- Keeps a pool robot's drive wheel on its fixed stub axle.
- Datum: the stub's end face, 24 mm across.
- In the stub: a central pilot hole for a 4.2 mm screw with an 8 mm head, and two holes 2.7 mm across, right through its 2.5 mm end wall, opposite each other and each 7 mm from the centre.
- The wheel's hub is a ring of 29.6 mm bore and 34.6 mm outside. It ends 0.5 mm short of the stub's face and turns at 42 rpm, both ways. A fixed bush between stub and hub ends level with it and must stay in.
- Side thrust from the wheel: 60 N outward when the full robot is dragged sideways.
- A cover lies 22 mm further out.
- Runs wet, with grit, and without grease.
- 40,000 a year.

The hub may rub on this piece in both directions, which would work a lone screw loose. So two pegs, 2.5 mm across and as long, enter the stub's holes and take the friction.

The disc is 42 mm across, which covers the bush and the whole hub ring with 3.7 mm to spare. It bears on the stub's face, so tightening the screw leaves the hub its 0.5 mm of play.

It is 2.5 mm thick. The thrust acts near a radius of 16 mm and the screw's head holds at 4 mm: 60 x 12 / (2π x 4) = 29 N mm per mm, and 6 x 29 / 2.5² = 28 MPa at most, since this ignores the help of hoop bending. ASA stands that as a rare load.

It is injection moulded and parts at the inner face. The outer edge has a 0.8 mm chamfer.

The model, in build123d:

```python
"""Wheel disc. Its inner face is at z = 0"""

from build123d import *

WALL = 2.5
BIG = (4.2, 13, 3.4, 4.5, 9)
PEG_D = 2.5
PEG_L = 2.5
DISC_PEG_R = 7
SIDES = (1, -1)


def rod(x, y, z0, z1, d):
    """A plain cylinder along z."""
    return Solid.make_cylinder(d / 2, abs(z1 - z0), Plane((x, y, min(z0, z1))))


with BuildPart() as disc:
    Cylinder(21, WALL, align=(Align.CENTER, Align.CENTER, Align.MIN))
    chamfer(disc.edges().group_by(Axis.Z)[-1], 0.8)
    add([rod(s * DISC_PEG_R, 0, -PEG_L, 0, PEG_D) for s in SIDES])
    Hole(BIG[3] / 2)

result = disc.part
```
